A fitter sets a motor drive's address with a screwdriver, through three holes in its aluminium housing. Each hole needs a removable closure that keeps out a water jet (IP66).

The wall is 7.75 thick. From its outer face, each hole has a recess 8.4 across and 0.8 deep, which holds a 6 × 1 O-ring, and below that an M6 × 0.75 thread down to the inner face. The holes are 10.7 apart in a row. Nothing may reach below the inner face, where the switches are. Above the wall there are 14 mm before a cable connector may swing across.

It is opened a few times in its life, with the same flat screwdriver. There is no load but the O-ring's. We use 9,000 a year.

The closure only has to squeeze an O-ring, and it must not seize in aluminium after years of washing. Acetal does both, and at 9,000 a year it is moulded.

The head is 9.6 across, enough to cover the 8.4 recess, and leaves 1.1 to its neighbour. It seats on the wall, so the O-ring is always pressed from 1 to 0.8 mm, however hard the fitter turns. A slot 1 wide and 1.2 deep takes the screwdriver.

The stem is 7.75 long and ends level with the wall's inner face. It is moulded with stock and its thread is turned, so no mould has to unscrew. A neck of 4.9 under the head gives the threading tool its run-out and leaves about 4 mm of thread, five turns. A core hole of about 2.5 from below keeps the stem from sinking as it cools.

The part in OpenSCAD (millimetres):

```openscad
// Switch cap.

$fn = 96;

LEAD = 0.5;  // lead-in chamfers
BOX = 79.5;
ROOM_TOP = 32;
CAP_D = 9.6;
CAP_H = 2.6;
CAP_SLOT = [6, 1, 1.2];
CAP_THREAD = 6;  // M6 x 0.75
CAP_STEM = BOX / 2 - ROOM_TOP;
CAP_SEAT = [8.4, 0.8];  // recess for the O-ring: diameter, depth
CAP_NECK = [4.9, 3];  // room for the threading tool, where a mould would run the thread up to the head
eps = 0.01;

module slot(length, width, depth) {
    linear_extrude(depth)
        hull()
            for (y = [-1, 1])
                translate([0, y * (length - width) / 2])
                    circle(d = width);
}

module cap() {
    r = CAP_THREAD / 2;
    neck_top = -CAP_SEAT[1];
    neck_bottom = neck_top - CAP_NECK[1];

    difference() {
        rotate_extrude()
            polygon([
                // hollow in the stem
                [0, -1],
                [1.2, -1],
                [1.3, -CAP_STEM],
                // stem
                [r - LEAD, -CAP_STEM],
                [r, LEAD - CAP_STEM],
                [r, neck_bottom],
                [CAP_NECK[0] / 2, neck_bottom],
                [CAP_NECK[0] / 2, neck_top],
                [r, neck_top],
                [r, 0],
                // head
                [CAP_D / 2, 0],
                [CAP_D / 2, CAP_H - 0.4],
                [CAP_D / 2 - 0.4, CAP_H],
                [0, CAP_H]
            ]);
        translate([0, 0, CAP_H - CAP_SLOT[2]])
            slot(CAP_SLOT[0], CAP_SLOT[1], CAP_SLOT[2] + eps);
    }
}

cap();
```
